If a centrifuge rotor bursts, fragments strike the lid from below, and the lid's locks and hinges pull up on the top plate of the burst guard; this part leads that pull down into the guard's floor. Seen from the rotor's axis the four places are 172 mm to either side and 232 mm forward, and 150 mm to either side and 248 mm back, outside a guard ring of 265 mm radius; the 5 mm S355 top plate lies 216.5 mm above the 5 mm floor, which has an 11 mm hole at each place. The top plate goes on after the chamber is in and must stay flat above, because the casing rests on it, so the joint is closed from under the floor. A loose bucket carries 4 kJ, but its upward share is unknown; yearly need is 4,800, for dry indoor use.

Since the upward blow cannot be put in newtons, I made the rod stronger than the bolt that holds it. It is a 20 mm round bar, and round its M10 thread 236 mm² of steel remains. In S355 of this thickness that yields at 236 x 345 = 81 kN, while even a 12.9 bolt yields at about 58 x 1,080 = 63 kN. The burst itself remains to be tested.

The upper end is plain, to be welded under the top plate. No screw head then stands up under the casing, and S355 welds well to a plate of the same steel.

The lower end is drilled 26 mm and tapped M10 to 20 mm. A 20 mm bolt from below passes the 5 mm floor and holds in 15 mm of thread.

At 216.5 mm the rod is as long as the space between the plates. It clears the guard ring by about 14 mm. Sawn bar needs no turning, and it is painted together with the top plate.

CAD program (FreeCAD, mm):

```python
"""Tie rod."""

import FreeCAD as App
import Part
from FreeCAD import Vector

DECK = 367
SKIN = 1.5
PLATE_T = 5
GUARD_Z = 144
GUARD_TOP = DECK - SKIN - PLATE_T
TIE_ROD_D = 20
PILLAR_HOLE = (26, 20)

bar = Part.makeCylinder(TIE_ROD_D / 2, GUARD_TOP - GUARD_Z)
for d, depth in zip((8.5, 10), PILLAR_HOLE):
    bar = bar.cut(Part.makeCylinder(d / 2, depth))

result = bar
Part.show(result)
```
